A neck lanyard ends in a snap clip that hooks through a clipper's tail. This is the clip's fixed body; a sprung gate closes it.

Origin on the gate's pivot, x toward the gate's tip, y outward:
- A 3.5 mm cord hangs in it for good.
- The gate turns inward on a 1.1 mm pin. Its inner wall has a slot 1.0 mm wide for this part to enter.
- Inside the gate a 2.3 mm plunger, centred on y = -0.6, presses toward the pivot with 6.8 N. Shut, its face is at x = 1.1. That force must close the gate.
- The gate's tip has a tooth at x = 11.8 to 12.5, topping out at y = -0.2, and two cheeks 2.4 mm apart.
- It must thread a 4.2 mm bore, 6.5 mm long with rounded mouths.
- Pull: 50 N. Wet; 200,000 a year.

Bent wire gives a smooth hook that threads the bore. I use 2 mm stainless 304, drawn half hard, formed into a triangle with round corners. The nose fits between the gate's cheeks with 0.2 mm a side.

A lengthwise pull of 50 N acts 12.6 mm from the far bend. Alone, the wire would see 50 x 12.6 / 0.785 = 800 MPa, above its 760 MPa yield. So the nose has a notch 0.7 mm deep, with 0.3 mm of play at each side of the gate's tooth. As the frame stretches, the tooth takes a share.

The other end is flattened to 0.8 mm to enter the gate's slot, drilled 1.2 mm for the pin, and broached to a heel. The heel stands inward of the pin, so the plunger's push turns the gate shut.

Next to it the wire bends into an eye 3.6 mm inside. The waist after it leaves a gap of about 2.4 mm, too narrow for the cord to slip out.

The part in CadQuery (millimetres):

```python
"""Clip frame."""

import math

import cadquery as cq

WIRE_D, FOOT_R, NOSE_R, CLIP_SIDE, NOSE_X, NOSE_Y = 2, 3.7, 4.3, 8.4, 10.6, 0.1
EYE_R, EYE_WRAP, THROAT_L = 2.8, 190, 1
TANG_L, TANG_W, TANG_T, TANG_RAMP = 2.8, 3.9, 0.8, 2.4
TANG_X, TANG_Y = 1.4, -0.9  # the flat end stands inward of the pin, as a heel
HEEL_X, HEEL_R, TOE_R = 1.1, 1.35, 1  # a cam: 1.5 off the pin, the plunger holds the gate shut with 10 N mm
PIN_D = 1.1
PIN_PLAY = 0.1
GATE_TIP = 12.5
TOOTH_X, TOOTH_Y, NOTCH_PLAY, NOTCH_R = 11.8, -0.2, 0.3, 0.25  # the gate's tooth hooks into the nose and takes a share of the pull

HEEL = [(TANG_X - TANG_L, TANG_Y + TANG_W / 2), (HEEL_X - 0.15, TANG_Y + TANG_W / 2),
        (HEEL_X + 0.08, TANG_Y - TANG_W / 2), (TANG_X - TANG_L, TANG_Y - TANG_W / 2)]
NOTCH = [(GATE_TIP + NOTCH_PLAY, NOSE_Y - WIRE_D), (GATE_TIP + NOTCH_PLAY, TOOTH_Y),
         (TOOTH_X - NOTCH_PLAY, TOOTH_Y), (TOOTH_X - NOTCH_PLAY, NOSE_Y - WIRE_D)]


def polar(point, length, angle):
    """The point at a length and an angle from another."""
    a = math.radians(angle)
    return (point[0] + length * math.cos(a), point[1] + length * math.sin(a))


def clip_path():
    """Centre line of the wire behind its flat end: eye, two sides, nose."""
    start = (TANG_X - TANG_L - TANG_RAMP, TANG_Y)
    eye_center = polar(start, EYE_R, -90)
    eye = polar(eye_center, EYE_R, 90 + EYE_WRAP)
    throat = polar(eye, THROAT_L, EYE_WRAP - 180)
    waist = polar(polar(throat, EYE_R, EYE_WRAP - 270), EYE_R, 30)  # keeps the cord in the eye
    side = polar(waist, CLIP_SIDE, -60)
    foot = polar(polar(side, FOOT_R, 30), FOOT_R, -30)
    back_length = (NOSE_Y - 1.5 * NOSE_R - foot[1]) / math.sin(math.radians(60))
    back = polar(foot, back_length, 60)
    hook = polar(polar(back, NOSE_R, 150), NOSE_R, 90)
    return (
        cq.Workplane("XY")
        .moveTo(*start)
        .threePointArc(polar(eye_center, EYE_R, 90 + EYE_WRAP / 2), eye)
        .lineTo(*throat)
        .tangentArcPoint(waist, relative=False)
        .lineTo(*side)
        .tangentArcPoint(foot, relative=False)
        .lineTo(*back)
        .tangentArcPoint(hook, relative=False)
        .lineTo(NOSE_X, NOSE_Y)
    )


ramp = (
    cq.Workplane("YZ", origin=(TANG_X - TANG_L, TANG_Y, 0))
    .rect(TANG_W, TANG_T)
    .workplane(offset=-TANG_RAMP)
    .circle(WIRE_D / 2)
    .loft()
)
heel = (
    cq.Workplane("XY")
    .polyline(HEEL).close()
    .extrude(TANG_T / 2, both=True)
    .edges("|Z").edges(">Y").edges(">X").fillet(TOE_R)
    .edges("|Z").edges("<Y").edges(">X").fillet(HEEL_R)
)
wire = (
    cq.Workplane("YZ", origin=(TANG_X - TANG_L - TANG_RAMP, TANG_Y, 0))
    .circle(WIRE_D / 2)
    .sweep(clip_path(), transition="transformed")
)
notch = (
    cq.Workplane("XY")
    .polyline(NOTCH).close()
    .extrude(WIRE_D, both=True)
    .edges("|Z").edges(">Y").fillet(NOTCH_R)
)
pin_hole = cq.Workplane("XY").circle((PIN_D + PIN_PLAY) / 2).extrude(TANG_T, both=True)

result = ramp.union(heel).union(wire).cut(notch).cut(pin_hole)
```
